A propeller duct has to be held round its thruster while the water flows through the support. Design that support.

All stations are from the tip of the thruster's nose, positive away from the propeller. The nose has an M22 x 1 neck, threaded from 0 to 8.5, and a 26 mm shoulder at 10. Behind the shoulder it widens to 48 mm at 28.5. The duct is 80 mm outside and 75 mm in the bore, with a 76 mm seat from 2 to 12 and three 3.4 mm holes at station 6, 120° apart. The propeller's hub ends at −3; its blades sweep 72 mm.

Someone will pick the 6.5 kg vehicle up by this duct, perhaps with a jerk, so allow 90 N sideways on its mouth, at station −47. It works in gritty fresh or brackish water. Make it for 40 a year, and leave as much of the bore open as you can.

Strength against open area is the trade here. I turn and thread a disc of aluminium, 75.9 mm across and 8 mm thick, then mill three windows in it and anodise it.

It screws onto the neck up to the shoulder and lies from station 2 to 10, with its front edge against the step in the duct. The hub is 32 mm, which hides in front of the widening nose. Three spokes, 5 mm wide, join it to a thin rim. The pull at the duct's mouth has a lever of 53 mm to the middle of the spider. If one spoke took that whole moment, it would see 4,770 N mm / 53 mm³ = 90 MPa, against a yield of 240.

The duct's screws go into the ends of the spokes, because the rim alone is under 3.5 mm thick and the tapped holes are 5.5 mm deep. Fillets of 4 mm widen each spoke round its hole. About 60% of the duct's bore stays open; the rest is a cost in thrust.

The part in CadQuery (millimetres):

```python
"""Pod spider."""

import math
import cadquery as cq

SLIP = 0.1
NECK_D, SPIDER_AT, SPIDER_T = 22, 2, 8
NECK_L = SPIDER_AT + SPIDER_T
SPIDER_HUB, SPIDER_RIM, SPOKE_W, SPOKE_FILLET = 32, 3.5, 5, 4
DUCT_SCREW_AT = SPIDER_AT + SPIDER_T / 2
DUCT_SCREW_ANGLES = (0, 120, 240)
POD_DUCT = (80, 75, -47)


def polar(radius, angle):
    return radius * math.cos(math.radians(angle)), radius * math.sin(math.radians(angle))


def facing(point, normal):
    """The place of a hole's mouth or a screw's head: z points out of the work."""
    return cq.Workplane(cq.Plane(origin=point, normal=normal))


def around(radius, angle, z):
    return facing((*polar(radius, angle), z), (*polar(1, angle), 0))


SPIDER_THREAD = 5.5


def spider_windows(bore):
    """The three openings between hub, spokes and rim."""
    spokes = (
        cq.Workplane("XY")
        .polarArray(bore / 2, 0, 360, len(DUCT_SCREW_ANGLES))
        .rect(bore - SPIDER_HUB / 2, SPOKE_W)
        .extrude(NECK_L)
    )
    return (
        cq.Workplane("XY")
        .circle((bore + 1) / 2 - SPIDER_RIM)
        .circle(SPIDER_HUB / 2)
        .extrude(NECK_L)
        .cut(spokes)
        .edges("|Z")
        .fillet(SPOKE_FILLET)
    )


bore = POD_DUCT[1]

rim = (bore + 1 - SLIP) / 2
wheel = (
    cq.Workplane("XY", origin=(0, 0, SPIDER_AT))
    .circle(rim)
    .extrude(SPIDER_T)
    .faces("<Z").edges().chamfer(0.2)
    .faces(">Z").edges().chamfer(0.3)
    .faces(">Z").workplane(origin=(0, 0, NECK_L)).hole(NECK_D)
    .cut(spider_windows(bore))
)
for a in DUCT_SCREW_ANGLES:
    wheel = wheel.cut(around(rim, a, DUCT_SCREW_AT).circle(3 / 2).extrude(-SPIDER_THREAD))

result = wheel
```
